The robot's hose has to be carried forward above the forearm, clear of it, from the elbow's sheet-metal hood. Design the beam for that.

The hood's flat top has two M6 nuts, 150 mm apart in line with the forearm; call the rear one zero. The top ends 163 mm forward of it. Two bought hose holders stand on your beam, centred at 238 and 705 mm. Each has a foot 64 by 24 mm with two M6 threads, 44 mm apart along the beam, and is screwed from below.

Count on 30 N at the front holder, hose weight and swing together. The front end may move 3 mm at most. The beam rides on the elbow, so it should be light. Wet and dusty surroundings; 400 a year.

From the front nut to the front holder is 555 mm of free length, so stiffness decides. A solid 6061-T6 bar, 25 mm wide and 20 mm high, sags about 2 mm under 30 N, with its tilt between the nuts counted in, and weighs about 1 kg. At the front nut's hole, the weakest place, the stress is 14 MPa.

A tube would be lighter, but the screws would crush it unless each had a sleeve. The solid bar needs only six 6.6 mm holes straight down through it, two for the hood and four for the holders.

The 25 mm width carries the holders' 24 mm feet. The bar is 754 mm long, from 17 mm behind the rear nut to 10 mm beyond the last screw. The rear holder's screws start at 216 mm, past the hood's end, so a key reaches them from below. The bar is sawn and drilled in a jig, and its alloy stands the wet bare.

The model, in CadQuery:

```python
"""Hose rod. x runs forward along the forearm, with y and z counted from its axis: the brief's zero, the rear nut, is at x = -33, y = -48, and the rod's underside at z = 234."""

import cadquery as cq

CLEARANCE = {3: 3.4, 4: 4.5, 5: 5.5, 6: 6.6, 8: 9, 10: 11, 12: 13.5, 16: 17.5}
WIDE_BEND = 1.5  # inner radius of bends in S355, in thicknesses


def pair(pitch, x=0):
    return [(x - pitch / 2, 0), (x + pitch / 2, 0)]


HOOD_THICK = 5
HOOD_TOP = 221.5

ROD_SIDE = 20
ROD_WIDE = 25
ROD_START = -50
ROD_END = 704
ROD_Y = -48
ROD_Z = HOOD_TOP + (1 + WIDE_BEND) * HOOD_THICK
ROD_HOLDERS = (205, 672)

BOLT_SIZE = 6
ROD_BOLTS = pair(150, 42)
HOLDER_BOLTS = [spot for x in ROD_HOLDERS for spot in pair(44, x)]

rod = (
    cq.Workplane("XY", origin=(ROD_START, ROD_Y, ROD_Z))
    .box(ROD_END - ROD_START, ROD_WIDE, ROD_SIDE, centered=(False, True, False))
    .faces(">Z")
    .workplane(origin=(0, ROD_Y, 0))
    .pushPoints(ROD_BOLTS + HOLDER_BOLTS)
    .hole(CLEARANCE[BOLT_SIZE])
)

result = rod
```
